Needed 200,000 times a year, this intermediate gear of a small toy gearbox takes its drive from a nylon pinion and hands it on at half speed to a nylon wheel, both on one axis 11.25 mm from its own. It spins loose and greased on a 2 mm steel pin at about 440 rpm, with 8 N mm at stall, between two end faces 6.75 mm apart. From the left end face, the pinion (9 teeth, module 0.5, shift +0.45) reaches to 2.75 mm and must be slowed 4:1; the wheel (30 teeth, shift −0.2) lies between 4.55 and 6.55 mm, and the case's wall curves round the pin at a radius of 10.05 mm.

Slowing a 9-tooth pinion 4:1 takes 36 teeth, and (9 + 36) x 0.5/2 gives the 11.25 mm between axes. Driving 30 teeth at 2:1 takes 15, and the sum is again 45. Wheel and pinion are moulded as one piece in acetal, since both partners are nylon.

The wheel is 18.8 mm over its tips and clears the case by 0.65 mm. Its face is 2 mm wide. The pinion runs on for another 4.45 mm, so it covers the whole face of the wheel it drives. At stall its teeth carry 8/3.75 = 2.1 N, about 7 MPa at the root.

The overall length of 6.45 mm leaves 0.3 mm of end play, and the 2.15 mm bore runs free on the pin. On the wheel's outer side the web is sunk 0.6 mm. Three gates feed it there, evenly round the axis for a round wheel, and their stubs stay below the running face.

CAD program (CadQuery, mm):

```python
"""First gear; z = 0 is the wheel's outer face, 0.15 mm from the left end face when the end play is shared evenly, and z runs away from that end face.
FIRST_Y and FIRST_END are the gear's two ends, measured from the case's seam, which lies 1.05 mm from the left end face."""

from math import acos, cos, pi, radians, sin, tan
import cadquery as cq

LEAD_IN = 0.3
MODULE, PRESSURE, BACKLASH = 0.5, radians(20), 0.12
LONG_TEETH = 0.25  # modules added to the wheels' tips and the pinions' roots, to keep the meshes across all play
BIG_WHEEL = (36, -0.45)
SMALL_WHEEL = (15, 0.2)
FIRST_Y = -0.9
FACE_W = 2
WEB_IN, WEB_RIM, WEB_SINK = 3, 2, 0.6  # a wheel's web is sunk between hub and rim, and the gates' stubs stand in there
FIRST_END = 5.55
RUN_BORE = 2.15


def bore(d, mouth, depth, draft=0):
    """A hole along z that runs depth from its mouth, with a lead-in; draft narrows it from there."""
    way, end = (1 if depth > 0 else -1), d / 2 - abs(depth) * tan(radians(draft))
    return (
        cq.Workplane("XZ")
        .polyline([(0, mouth), (d / 2 + 0.2, mouth), (d / 2, mouth + way * LEAD_IN), (end, mouth + depth), (0, mouth + depth)])
        .close()
        .revolve(360, (0, 0, 0), (0, 1, 0))
    )


def involute(angle):
    return tan(angle) - angle


def half_tooth(wheel, r):
    """Half the angle that a tooth fills at radius r."""
    teeth, shift = wheel
    pitch_r = MODULE * teeth / 2
    thick = MODULE * (pi / 2 + 2 * shift * tan(PRESSURE)) - BACKLASH / 2
    return thick / (2 * pitch_r) + involute(PRESSURE) - involute(acos(min(pitch_r * cos(PRESSURE) / r, 1)))


def gear_outline(wheel, turn=0, addendum=1, dedendum=1.25):
    """Involute teeth, turned on by a fraction of the pitch."""
    teeth, shift = wheel
    root, tip = (MODULE * (teeth / 2 + shift + k) for k in (-dedendum, addendum))
    start = max(root, MODULE * teeth / 2 * cos(PRESSURE))
    radii = [start + (tip - start) * f for f in (0, 0.15, 0.4, 0.7, 1)]

    def at(r, side, n):
        angle = 2 * pi * (n + turn) / teeth + side * half_tooth(wheel, r)
        return (-r * sin(angle), r * cos(angle))

    s = cq.Workplane("XY").moveTo(*at(root, -1, 0))
    for k in range(teeth):
        if k > 0:
            s = s.lineTo(*at(root, -1, k))
        if start > root:
            s = s.lineTo(*at(start, -1, k))
        s = s.spline([at(r, -1, k) for r in radii[1:]], includeCurrent=True)
        s = s.lineTo(*at(tip, 1, k))
        s = s.spline([at(r, 1, k) for r in radii[-2::-1]], includeCurrent=True)
        if start > root:
            s = s.lineTo(*at(root, 1, k))
    return s.close()


def wheel_outline(wheel, turn=0):
    return gear_outline(wheel, turn, addendum=1 + LONG_TEETH)


def pinion_outline(wheel, addendum=1):
    return gear_outline(wheel, addendum=addendum, dedendum=1.25 + LONG_TEETH)


def web_out(wheel):
    """Where a wheel's sunk web meets its rim."""
    return MODULE * wheel[0] / 2 - WEB_RIM


def sunk_web(wheel):
    return (
        cq.Workplane("XZ")
        .polyline([(WEB_IN, 0), (web_out(wheel), 0), (web_out(wheel) - LEAD_IN, WEB_SINK), (WEB_IN + LEAD_IN, WEB_SINK)])
        .close()
        .revolve(360, (0, 0, 0), (0, 1, 0))
    )


pinion = pinion_outline(SMALL_WHEEL).extrude(FIRST_END - FIRST_Y - FACE_W).translate((0, 0, FACE_W))

result = (
    wheel_outline(BIG_WHEEL)
    .extrude(FACE_W)
    .union(pinion)
    .cut(sunk_web(BIG_WHEEL))
    .cut(bore(RUN_BORE, 0, FIRST_END - FIRST_Y))
)
```
